We need a robot arm's foot. Heights are from the stand's top. The stand has four M10 threads on a 170 mm square and two 8 mm dowels 184 mm apart on its middle line. The first joint's drive drops in from above: its 135 mm flange rests at 162 mm, held by twelve M6 screws on 124 mm, and its 107 mm body hangs down to 57 mm. A 140 mm ring seal sits 8 mm deep in the top, at 193 mm, and runs on a 163 mm link that turns 1 mm above. An M23 flange socket and an M12 socket with an M16 × 1.5 shank face the rear. The wiring is reached from below, through a 2 mm lid of 152 mm on a 0.8 mm gasket, with M3 cap screws; nothing there may touch the stand. The supply's earth wire ends inside, under an M4 screw. Two M2.5 screws, 78 mm apart, hold a name plate on the foot's side. Peak loads are 660 N m of tilt and 617 N m of twist. Coolant splashes it. 300 a year.

A hollow column with a socket box is a natural casting, and 300 a year suits sand. One core forms the inside; the foot, the drive's seat, the socket face and the earth screw's face are then milled, and the rest is painted against coolant.

The column is 164 mm across at the top and widens downward by 1.1° a side, so it leaves the sand. Below the drive's seat its wall is about 8 mm, and it thickens to about 13 mm at the foot. Tilt stresses it to only about 5 MPa, so casting and threads set the wall.

The foot is 204 mm square and 22 mm thick. Its corners drop to 11 mm under the bolts, so the 10 mm screw heads end below its top. The box reaches 135 mm from the axis, 33 mm beyond the foot, which leaves the plugs free.

Underneath, the lid's recess is 6.5 mm deep: lid, gasket and 3 mm screw heads take 5.8, and 0.7 stays clear of the stand. An M4 earth thread is inside; the face round it stays free of paint, so that the earth wire touches bare metal.

The part in CadQuery (millimetres):

```python
"""Base."""

from math import cos, radians, sin, tan
import cadquery as cq

SEAM_1 = 193  # where the links part, along the axis
DRAFT = 1.1
STOCK = 2.5  # left on cast faces that are machined
RIM = 9  # depth of the flange under each cover
SEAL_W = 2.5
SEAL_DEPTH = 8
COLUMN_D = 164
FOOT_W, FOOT_H, FOOT_CORNER_H, FOOT_SPOT, FOOT_R = 204, 22, 11, 2, 14
FOOT_BOLTS, FOOT_DOWELS = 170, 184  # square of four M10; two 8 mm dowels
BOX_W, BOX_H, BOX_REACH, BOX_BLEND, FOOT_BLEND = 90, 84, 135, 8, 9
BASE_WALL = 9
LID_D = 152
LID_RECESS = 6.5
LID_MOUTH = 128
SOCKET_Z, POWER_X, BUS_X, SOCKET_SCREWS = 50, 15, -20, 19.8
PITCH = {2.5: 0.45, 3: 0.5, 4: 0.7, 6: 1}
CLEAR = {10: 11}

# The large cartridge; its z runs from the seam toward the driven link
GEAR_D, RING_PCD, RING_L, RING_M = 135, 124, 84, 6
TOP = 60  # under the heads of the fixed screws
CARRIER_T = 7
THROAT_D = 109  # the casting's bore behind the seat
SEAT = TOP - RING_L - CARRIER_T
THROAT = SEAT - 3 * RING_M - 3


def polar(r, angle):
    return r * cos(radians(angle)), r * sin(radians(angle))


def circle_of(pcd, count, start=0):
    return [polar(pcd / 2, start + 360 * k / count) for k in range(count)]


def slope(angle):
    return tan(radians(angle))


def above(z):
    return cq.Plane((0, 0, z), (1, 0, 0), (0, 0, 1))


def below(z):
    """A face at z that looks down; its y is the piece's -y."""
    return cq.Plane((0, 0, z), (1, 0, 0), (0, 0, -1))


def tapped(m, thread):
    """Diameters and depths of a threaded hole and its core."""
    return [(m, thread), (m - PITCH[m], thread + 3 * PITCH[m])]


def holes(plane, points, steps):
    """Cutters for holes that go down from the plane, as (diameter, depth) steps."""
    cutter = cq.Workplane(plane)
    for d, depth in steps:
        cutter = cutter.union(cq.Workplane(plane).pushPoints(points).circle(d / 2).extrude(-depth))
    return cutter


def turned(profile, z=0):
    """Revolves a profile of (diameter, z) about the vertical axis."""
    return (
        cq.Workplane("XZ", origin=(0, 0, z))
        .polyline([(d / 2, h) for d, h in profile])
        .close()
        .revolve(360, (0, 0, 0), (0, 1, 0))
    )


def seat_profile():
    """The machined seat of a cartridge: seal rebate, register, shoulder and throat."""
    rebate = GEAR_D + 2 * SEAL_W
    return [(0, 0), (rebate + 1, 0), (rebate, -0.5), (rebate, -SEAL_DEPTH), (GEAR_D + 1, -SEAL_DEPTH), (GEAR_D, -SEAL_DEPTH - 0.5),
            (GEAR_D, SEAT), (THROAT_D, SEAT), (THROAT_D, THROAT - 1), (0, THROAT - 1)]


def seat_core(room_d):
    """The same as cast, opening out into the room behind it."""
    mouth, throat = GEAR_D - 2 * STOCK, THROAT_D - 2 * STOCK
    return [(0, 1), (mouth, 1), (mouth, SEAT + STOCK + 3), (throat, SEAT + STOCK - 1), (throat, THROAT + 1),
            (room_d, THROAT - 6), (room_d, THROAT - 12), (0, THROAT - 12)]


def rounded(points):
    """A closed outline through (x, y, corner radius)."""
    corners = [(x, y) for x, y, r in points]
    outline = cq.Sketch().polygon(corners + corners[:1])
    for x, y, r in points:
        if r:
            outline = outline.reset().vertices(cq.selectors.NearestToPointSelector((x, y, 0))).fillet(r)
    return outline.reset()


BOX_FACE = cq.Plane((0, BOX_REACH, SOCKET_Z), (1, 0, 0), (0, 1, 0))
EARTH_LUG = cq.Plane((*polar(56, 150), 17), (*polar(1, 150), 0), (0, 0, -1))


def column_d(z):
    return COLUMN_D + 2 * (SEAM_1 - z) * slope(DRAFT)


def base_skin():
    box_l = BOX_REACH + STOCK + 1
    box = (
        cq.Workplane("XY")
        .center(0, box_l / 2)
        .rect(BOX_W, box_l)
        .extrude(BOX_H, taper=DRAFT)
        .faces(">Z")
        .edges("|Y")
        .fillet(10)
    )

    root, rim = column_d(FOOT_H) / 2, column_d(FOOT_H) / 2 + FOOT_BLEND + 1
    outline = rounded([(0, FOOT_H / 2, 0), (rim, FOOT_H / 2, 0), (rim, FOOT_H - 2, 3), (root, FOOT_H + 1, FOOT_BLEND),
                       (COLUMN_D / 2, SEAM_1, 0), (0, SEAM_1, 0)])
    column = (
        cq.Workplane("XZ")
        .placeSketch(outline)
        .revolve(360, (0, 0, 0), (0, 1, 0))
        .union(box)
        # the seam between box and column, above the foot
        .edges(cq.selectors.BoxSelector((-BOX_W / 2 - 5, 60, FOOT_H), (BOX_W / 2 + 5, 95, BOX_H + 5)))
        .fillet(BOX_BLEND)
    )

    foot = (
        cq.Workplane("XY")
        .placeSketch(cq.Sketch().rect(FOOT_W, FOOT_W).vertices().fillet(FOOT_R).reset())
        .extrude(FOOT_H, taper=2 * DRAFT)
    )
    step = (
        cq.Workplane("XZ")
        .placeSketch(rounded([(FOOT_W / 2 - 4, FOOT_H + 1, 0), (FOOT_W / 2 + 6, FOOT_CORNER_H + FOOT_SPOT, 4),
                              (FOOT_W, FOOT_CORNER_H + FOOT_SPOT, 0), (FOOT_W, FOOT_H + 1, 0)]))
        .extrude(FOOT_W / 4, both=True)
    )
    for angle in (45, 135, 225, 315):  # the corners step down to the bolts
        foot = foot.cut(step.rotate((0, 0, 0), (0, 0, 1), angle))
    return foot.union(column)


def base_room():
    bore, floor = COLUMN_D + 4 - 2 * BASE_WALL, LID_RECESS + RIM
    box_room = (
        cq.Workplane(BOX_FACE)
        .workplane(offset=-8)
        .rect(BOX_W - 2 * BASE_WALL, 2 * (BOX_H - SOCKET_Z - 7))
        .extrude(-BOX_REACH / 1.5)
        .edges("|Y")
        .fillet(6)
    )
    lug = cq.Workplane(EARTH_LUG).workplane(offset=2).center(20, 0).slot2D(53, 13).extrude(-18)
    return (
        turned(seat_core(bore), SEAM_1)
        .union(turned([(0, -1), (LID_MOUTH, -1), (LID_MOUTH, floor), (bore - 5, floor + 6),
                       (bore, SEAM_1 + THROAT - 12), (0, SEAM_1 + THROAT - 12)]))
        .union(box_room)
        .cut(lug)
    )


LID_SCREWS = circle_of((LID_D + LID_MOUTH) / 2, 6)
FOOT_POINTS = [(s * FOOT_BOLTS / 2, t * FOOT_BOLTS / 2) for s in (1, -1) for t in (1, -1)]
POWER_POINTS = [(POWER_X + s * SOCKET_SCREWS / 2, t * SOCKET_SCREWS / 2) for s in (1, -1) for t in (1, -1)]
NAME_PLATE = cq.Plane((FOOT_H / 2 * slope(2 * DRAFT) - FOOT_W / 2, 0, FOOT_H / 2), (0, -1, 0), (-1, 0, slope(2 * DRAFT)))

base = (
    base_skin()
    .cut(base_room())
    .cut(cq.Workplane("XY").box(2 * FOOT_W, 20, 2 * FOOT_W).translate((0, BOX_REACH + 10, 0)))
    .cut(turned(seat_profile(), SEAM_1))
    .cut(holes(above(SEAM_1 + SEAT), circle_of(RING_PCD, 12, 15), tapped(RING_M, 2 * RING_M + 2 * PITCH[RING_M])))
    .cut(cq.Workplane("XY").circle((LID_D + 1) / 2).extrude(LID_RECESS))
    .cut(cq.Workplane(EARTH_LUG).circle(7).extrude(3))
    .cut(holes(above(FOOT_CORNER_H + 3), FOOT_POINTS, [(CLEAR[10], FOOT_CORNER_H + 3), (20, 3)]))
    .cut(holes(below(0), circle_of(FOOT_DOWELS, 2), [(8, 10)]))
    .cut(holes(EARTH_LUG, [(0, 0)], tapped(4, 9)))
    .cut(holes(NAME_PLATE, circle_of(78, 2), tapped(2.5, 6)))
    .cut(holes(below(LID_RECESS), LID_SCREWS, tapped(3, 6.5)))
    .cut(holes(BOX_FACE, [(POWER_X, 0)], [(20, 8)]))  # M23 flange socket
    .cut(holes(BOX_FACE, POWER_POINTS, [(2.5, 8)]))
    .cut(holes(BOX_FACE, [(BUS_X, 0)], [(16, 8)]))  # M12 socket with an M16 x 1.5 shank
)

result = base
```
